- Seals the air path between the floating roller housing of a robot vacuum and its removable dust bin.
- Datum: the housing's flat outlet face, which leans at 45°, with a port of 50 × 17 mm. The seal stays on this face.
- The bin's face is parallel, 8 mm away, with an equal port in line. Its flat area reaches 36 mm to each side of the port's middle, 20 mm above it and 18 mm below it.
- The housing can sink: the gap opens by 0.8 mm at the middle and 1.0 mm at the lower edge. Play in the bin's latch adds up to 0.8 mm.
- The housing can rise over sills: the gap closes by 3.2 mm at the middle, and the faces slide 6 mm along each other.
- The bin is pulled out and pushed in daily.
- Suction inside: up to 4,000 Pa. Dust and hair.
- 60,000 a year.

The seal must follow a moving face without pressing the housing hard on the floor or hindering its rise over sills, so I make a thin skirt rather than a block of foam. EPDM, press-cured, stays supple and springs back.

A foot 2.4 mm wide and 1 mm thick is glued round the housing's port. From it a wall of about 0.9 mm flares outward to a lip of 64 × 31 mm, which stays on the bin's flat area at rest. The flare lets the wall fold instead of buckling, and the room's air presses it toward the bin when there is suction inside.

Its free height is 9.7 mm, so the bin bends it by 1.7 mm. At the middle the gap can open by 1.6 mm, and the lip still touches. At the lower edge it can open by 1.8 to 1.9 mm, which may leave 0.2 mm; whether suction closes that has to be tested. With the housing fully up the lip slides 6 mm, so that its upper edge runs at least 1.5 mm past the bin's flat area, and may leak for a moment, which I accept on a sill.

CAD program (CadQuery, mm):

```python
"""Bellows. A soft flared skirt between the housing's outlet face (z = 0) and the bin."""

import cadquery as cq

THROAT_FACE = 27
BIN_FACE = 35
BELLOWS_SQUEEZE, BELLOWS_FLARE = 1.7, 6
BELLOWS_H = BIN_FACE - THROAT_FACE + BELLOWS_SQUEEZE
PORT_X, PORT_L = 25, 17  # suction port in both faces


def tile(width, height, r):
    return cq.Sketch().rect(width, height).vertices().fillet(r).reset()


levels = [(0, 2.6, 0.2), (1, 2.6, 0.2), (1.6, 2.6, 1.6), (BELLOWS_H, BELLOWS_FLARE + 1, BELLOWS_FLARE)]


def tube(column):
    sections = [
        tile(2 * (PORT_X + level[column]), PORT_L + 2 * level[column], 2 + level[column]).moved(
            cq.Location(cq.Vector(0, 0, level[0]))
        )
        for level in levels
    ]
    return cq.Workplane("XY").placeSketch(*sections).loft(ruled=True)


bellows = tube(1).cut(tube(2))

result = bellows
```
